On top of a quadcopter's antenna mast sits a round satellite receiver with a compass inside. The head joins the two and keeps the compass's heading. The datum is the receiver's flat underside, on the mast's axis.

Requirements:
- Receiver: 61 mm across, 40 g, with two M2.5 threads, 6 mm deep, 7 mm to each side of the axis.
- Mast: a 4 mm rod that ends 1.5 mm below the datum. A 1.55 mm cross hole lies 7.3 mm below the datum, square to the line of the two threads, for a pin 1.5 mm across and 8 mm long.
- The part must not be magnetic.
- The receiver can be changed with the mast in place, from below.
- Outdoors, with vibration from the rotors.
- 200 a year.

Everything here lies round one axis, so the head is turned from 6061 bar, which doesn't disturb the compass. It is a disc of 22 mm, 6 mm thick, with a short hub below.

The rod is bonded in a 4.1 mm bore, 7.5 mm deep. A cross pin through hub and rod fixes the heading even if the bond lets go. The hub tapers from 9 to 7 mm and is still 8.1 mm across at the pin, so the 8 mm pin ends about flush. Its hole is 0.05 mm wider than the pin, so the pin is bonded in too, or the rotors would shake it out.

Two 2.9 mm holes take M2.5 screws from below. Their 4.5 mm heads begin 4.75 mm from the axis, just clear of the hub's 4.5 mm radius, and end inside the flat underside. Through 6 mm of disc, a 10 mm screw gets 4 mm of thread in the receiver. The screws and the cross pin sit just under the compass, so they must be of A4 stainless steel; ordinary steel is magnetic and would pull the heading off.

The model, in FreeCAD:

```python
"""Mast head."""

import FreeCAD as App
import Part
from FreeCAD import Vector

GLUE = 0.1  # play of a bonded seat, on the diameter
CLEAR = {2.5: 2.9, 3: 3.4, 4: 4.5}
MAST_D = 4
MAST_Z = 552
MAST_SOCKET_L = 38
MAST_GRIP = 18
MAST_PIN_D = 1.5
HEAD_PIN_Z = -7.3
HEAD_D, HEAD_Z, HEAD_T, HEAD_HUB, HEAD_SCREW_X = 22, 691, 6, 9, 7


def half_section(points, axis="Z"):
    """A turned outline of (along, diameter) points, ready to revolve about that axis."""
    outline = [Vector(d / 2, 0, a) if axis == "Z" else Vector(a, 0, d / 2) for a, d in points]
    return Part.Face(Part.makePolygon(outline + outline[:1]))


MAST_ROD = (MAST_Z + MAST_SOCKET_L - MAST_GRIP, HEAD_Z - 1.5)
MAST_PIN_HOLE = MAST_PIN_D + 0.05
HEAD_SCREWS = [(-HEAD_SCREW_X, 0), (HEAD_SCREW_X, 0)]

bore, floor = MAST_D + GLUE, MAST_ROD[1] - HEAD_Z
head = half_section([(0, 0), (0, HEAD_D), (1.5 - HEAD_T, HEAD_D), (-HEAD_T, HEAD_D - 3), (-HEAD_T, HEAD_HUB), (-HEAD_T - 3, HEAD_HUB - 2), (-HEAD_T - 3, bore), (floor, bore), (floor, 0)]).revolve(Vector(0, 0, 0), Vector(0, 0, 1), 360)
for x, y in HEAD_SCREWS:
    head = head.cut(Part.makeCylinder(CLEAR[2.5] / 2, HEAD_T + 2, Vector(x, y, -HEAD_T - 1)))
pin_l = HEAD_HUB + 1
head = head.cut(Part.makeCylinder(MAST_PIN_HOLE / 2, pin_l, Vector(0, -pin_l / 2, HEAD_PIN_Z), Vector(0, 1, 0)))

result = head
Part.show(result)
```
